This part carries 1.2 kg of electrical gear in the nose of a towing vehicle: a 160 × 100 control board, a 144 × 92 motor drive and seven cased units up to 34 mm high, each on two M4 screws 62 mm apart. Heights are from the floor. A cross plate's top is at 208, with M5 threads 140 mm to either side of the centre line; distances ahead are from these threads. The plate ends 10 ahead. A front wall's inner face is 211 ahead, with 5.5 mm holes at ±140, 163 high. A scanner's base reaches 168 high, and its 64 mm head rises past that, from 203 ahead. Leads from the scanner and the bumper come up beside the head, as far as 62 to either side of the centre line. Moving cables need the middle 90 mm free to 16 ahead. Panel devices hang down to 237. Cable trays with their tops at 174 reach under the shelf's back, to 49 ahead. Cables run up 174 to either side of the centre line, and the hull's opening above is 350 wide. The gear is wired on the bench. 120 a year, indoors and dry.

Cable trays and scanner below and panel devices above fix the level. With its floor at 178, the shelf clears the trays by 4 mm, or 2 mm under its clinch nuts, and the scanner's base by 10 mm, and 34 mm gear on top leaves 23 mm for wires.

Hidden and dry, it can be 2 mm galvanised sheet, laser cut with three bends. The back steps up 30 mm and hooks over the cross plate; the front turns down against the wall. So the wired shelf drops in from above. It doesn't hang there by itself: its 2.5 kg centre about 90 mm ahead of the cross plate's edge, and the front would sink some 10 mm onto the scanner. Hold the front up until its two screws are in; the two at the back follow. The back holes are slotted 2 mm to take up the hull's tolerance.

A notch 100 mm wide, to 19 ahead, passes the moving cables, and a 132 mm opening at the front passes the scanner's head. Clinch nuts and pressed standoffs hold the gear, so nobody needs a spanner underneath. Four 7 mm holes near the sides take cable ties.

The model, in FreeCAD:

```python
"""Power shelf. x runs across from the centre line, y ahead and z up from the floor; the cross plate's threads are at y = 447."""

import math

import FreeCAD as App
import Part
from FreeCAD import Vector

THIN = 2
THICK = 8
CLEAR = {3: 3.4, 4: 4.5, 5: 5.5, 6: 6.6, 8: 9}
CLINCH = {4: 5.4, 5: 6.4}  # holes for clinch nuts
TIE_HOLE = 7
FRONT_Y = 660
BRIDGE_Z = 200
BRIDGE_TOP = BRIDGE_Z + THICK
SHELF_Z, SHELF_HALF, SHELF_LIP_Y, SHELF_STEP_Y = 178, 172, 439, 461
SHELF_TOP = SHELF_Z + THIN
SHELF_NOTCH = (100, 27)  # its width, and its depth from the lip
SHELF_SCREW_X, SHELF_SCREW_Y, SHELF_SCREW_Z = 140, 447, 163
BOARD_AT = (-88, 596)
STANDOFF_D = 4.2
BOARD_HOLES = [(x, y) for x in (-75, 0, 75) for y in (-45, 45)]
DRIVER_AT, DRIVER = (92, 598), (120, 92, 32)
GEAR_Y = 504
FUSE_X, FUSE = -100, (50, 26, 24)
BUS_X = -44
CONTACTOR_XS = (20, 72)
DIODE_X = 124
PRECHARGE_X = -130
RESISTOR_X = -152
GEAR_FOOT = 12


def grid(a, b, x=0, y=0):
    """The corners of an a by b pattern about (x, y)."""
    return [(x + i * a / 2, y + j * b / 2) for i in (-1, 1) for j in (-1, 1)]


def outline(corners):
    """A face through square corners (point, radius)."""
    edges = []
    for i, (p, r) in enumerate(corners):
        after, after_r = corners[(i + 1) % len(corners)]
        back = (corners[i - 1][0] - p).normalize()
        ahead = (after - p).normalize()
        if r:
            middle = p + (back + ahead) * (r * (1 - math.sqrt(0.5)))
            edges.append(Part.Arc(p + back * r, middle, p + ahead * r).toShape())
        edges.append(Part.LineSegment(p + ahead * r, after - ahead * after_r).toShape())
    return Part.Face(Part.Wire(edges))


def folded(path, t):
    """The section of sheet t thick that lies to the left of a path in y and z with square bends."""
    ways = [(b - a).normalize() for a, b in zip(path, path[1:])]
    lefts = [Vector(0, -way.z, way.y) * t for way in ways]
    shifts = [lefts[0], *(a + b for a, b in zip(lefts, lefts[1:])), lefts[-1]]
    turns = [0, *(round(a.cross(b).x) for a, b in zip(ways, ways[1:])), 0]
    radius = {0: 0, 1: 2 * t, -1: t}
    near = [(p, radius[turn]) for p, turn in zip(path, turns)]
    far = [(p + s, radius[-turn]) for p, s, turn in zip(path, shifts, turns)]
    return outline(near + far[::-1])


def holes(d, depth, spots, way=Vector(0, 0, 1)):
    return [Part.makeCylinder(d / 2, depth, spot, way) for spot in spots]


def windows(size, depth, spots, radius):
    """Rectangular cutters with round corners; a negative depth goes down."""
    a, b = size[0] / 2, size[1] / 2
    cutters = []
    for spot in spots:
        corners = [(spot + Vector(u, v, 0), radius) for u, v in ((-a, -b), (a, -b), (a, b), (-a, b))]
        cutters.append(outline(corners).extrude(Vector(0, 0, depth)))
    return cutters


def level(z, spots):
    """The spots (x, y) at height z."""
    return [Vector(x, y, z) for x, y in spots]


def facing(y, spots):
    """The spots (x, z) on the plane at y."""
    return [Vector(x, y, z) for x, z in spots]


SHELF_FRONT_SCREWS = [(-SHELF_SCREW_X, SHELF_SCREW_Z), (SHELF_SCREW_X, SHELF_SCREW_Z)]


def gear_screws(x):
    """Fuse, relays and the like share one hole spacing."""
    return [(x, GEAR_Y + side * (FUSE[0] + GEAR_FOOT) / 2) for side in (-1, 1)]


DRIVER_HOLES = (DRIVER[0] + GEAR_FOOT, DRIVER[1] - 20)
DRIVER_SCREWS = grid(*DRIVER_HOLES, *DRIVER_AT)
STANDOFFS = [(BOARD_AT[0] + x, BOARD_AT[1] + y) for x, y in BOARD_HOLES]
POWER_SCREWS = [spot for x in (RESISTOR_X, PRECHARGE_X, FUSE_X, BUS_X, *CONTACTOR_XS, DIODE_X) for spot in gear_screws(x)]

front = FRONT_Y - 2 * THIN
path = [(SHELF_LIP_Y, BRIDGE_TOP), (SHELF_STEP_Y - THIN, BRIDGE_TOP), (SHELF_STEP_Y - THIN, SHELF_Z), (front, SHELF_Z), (front, SHELF_SCREW_Z - 11)]
section = folded([Vector(-SHELF_HALF, y, z) for y, z in path], THIN)
plate = section.extrude(Vector(2 * SHELF_HALF, 0, 0))

cutters = windows((CLEAR[5], CLEAR[5] + 2), THIN, level(BRIDGE_TOP, [(side * SHELF_SCREW_X, SHELF_SCREW_Y) for side in (-1, 1)]), 2.5)
cutters += windows((SHELF_NOTCH[0], 2 * SHELF_NOTCH[1]), -BRIDGE_TOP, level(BRIDGE_TOP + THIN, [(0, SHELF_LIP_Y)]), 2)  # passes the moving cables
cutters += holes(CLINCH[5], THIN, facing(front, SHELF_FRONT_SCREWS), Vector(0, 1, 0))
cutters += holes(STANDOFF_D, THIN, level(SHELF_Z, STANDOFFS))
cutters += holes(CLINCH[4], THIN, level(SHELF_Z, DRIVER_SCREWS + POWER_SCREWS))
cutters += holes(TIE_HOLE, THIN, level(SHELF_Z, grid(2 * (SHELF_HALF - 9), 60, 0, GEAR_Y)))
cutters += windows((132, 18), -SHELF_Z, level(SHELF_TOP, [(0, front)]), 3)  # passes the scanner, its leads and the bumper's

result = plate.cut(cutters).removeSplitter()
Part.show(result)
```
